- Guides a gliding energy chain along the top of a bridge girder; one piece for each half of the span, about 4.96 m long.
- The chain is 138 mm wide and 45 high. Its upper run rides on the lower one, 46 mm higher, at up to 3 m/s.
- From the chain's fixed foot to the outer end of that half there is no lower run. There a second channel, 121 mm wide and 44 high, is welded upside down into the tray and carries the upper run over the feed cables.
- The chain's fixed foot has two M6 screws, 96 mm apart across the chain and 200 mm from mid-span. Threads for them are in the girder's top plate.
- An arm that pulls the chain crosses over the tray's side 111 mm above the girder.
- The girder's rear edge is 95 mm from the chain's middle.
- Light load, dusty hall. The saw takes 6 m.
- 60 a year, the same for both halves.

A cold-formed channel, open at the top, does the whole job. Mild steel 2.5 mm thick is enough, because the girder carries it along its full length.

Inside, the channel is 141 mm wide and gives the chain 1.5 mm on each side. The walls are 101.6 mm high. The upper run's top lies 93.5 mm above the girder, so both runs stay between the walls, and the crossing arm still clears them by 9 mm.

Each piece is sawn to 4,958 mm, which leaves a 2 mm joint at mid-span. Two 6.6 mm holes near one end let the foot's screws through into the girder. They lie symmetrically across the channel, so the piece can be turned round for the other half.

The model, in CadQuery:

```python
"""Chain tray. The origin is at the middle of its length, on the girder's top; mid-span lies at x = 2480."""

import cadquery as cq

CLEAR = {5: 5.5, 6: 6.6, 8: 9, 10: 11, 12: 13.5, 16: 17.5, 20: 22}  # ISO 273 clearance holes
T2 = 2.5
CHAIN_SCREWS = 96
TRAY = dict(w=146.05, h=101.6, wall=T2)
TRAY_L = 4960
TRAY_SCREW = 200


def section(s):
    """A stock section on the YZ plane, w along Y and h along Z."""
    outer, inner = s["w"] / 2, s["w"] / 2 - s["wall"]
    return (
        cq.Workplane("YZ")
        .polyline([
            (-outer, 0),
            (outer, 0),
            (outer, s["h"]),
            (inner, s["h"]),
            (inner, s["wall"]),
            (-inner, s["wall"]),
            (-inner, s["h"]),
            (-outer, s["h"]),
        ])
        .close()
    )


tray = (
    section(TRAY)
    .extrude(TRAY_L / 2 - 1, both=True)
    .copyWorkplane(cq.Workplane("XY", origin=(TRAY_L / 2 - TRAY_SCREW, 0, T2)))
    .rarray(1, CHAIN_SCREWS, 1, 2)
    .hole(CLEAR[6])
)

result = tray
```
